A light plastic flap hangs on this pin between the two side walls of a sheet-metal bin.

Along the pin, the walls' outer faces are at z −9 and z 58, and each wall is 1.5 thick with a 4.2 mm hole. The flap's ears, just inside the walls, have 4.3 mm holes. The pin goes in from one side after the flap is in place, and must come out again if a flap breaks, with simple tools. It may stand out by 4 mm at each end.

The load is a finger's pull, 20 N at most. Hands touch the bin daily, and nobody will oil the hinge. 800 a year.

The holes ask for a plain 4 mm pin that can slide out, so it has no head and no press fit. A clip at each end holds it, and removing either one frees it.

The grooves are 0.7 wide and 3.2 mm in diameter, for standard 0.6 mm retaining clips. They begin 0.2 mm outside the walls, so the clips do not pinch the sheet. The pin ends 2.5 mm beyond each wall, 72 mm in all, which leaves 1.6 mm of steel outside each groove, chamfer included.

The finger's 20 N is shared by two ears close to the walls, so the pin is barely bent. The diameter comes from the holes, not from strength. Turned 303 stainless resists damp hands without a coating, and chamfers of 0.3 mm lead it through the four holes.

The part in CadQuery (millimetres):

```python
"""Hinge pin."""

import cadquery as cq

BIN_W = (-9, 58)
HINGE_D, HINGE_END, CLIP_SEAT, CLIP_GROOVE, CLIP_ROOT = 4, 2.5, 0.2, 0.7, 3.2  # grooves for DIN 6799 clips


def turn(profile):
    """Revolves (diameter, z) about z."""
    return (
        cq.Workplane("XZ")
        .polyline([(d / 2, z) for d, z in profile])
        .close()
        .revolve(360, (0, 0), (0, 1))
    )


(w0, w1), d = BIN_W, HINGE_D
end = [
    (0, HINGE_END),
    (d - 0.6, HINGE_END),
    (d, HINGE_END - 0.3),
    (d, CLIP_SEAT + CLIP_GROOVE),
    (CLIP_ROOT, CLIP_SEAT + CLIP_GROOVE),
    (CLIP_ROOT, CLIP_SEAT),
    (d, CLIP_SEAT),
]
pin = turn([(across, w0 - z) for across, z in end] + [(across, w1 + z) for across, z in end[::-1]])

result = pin
```
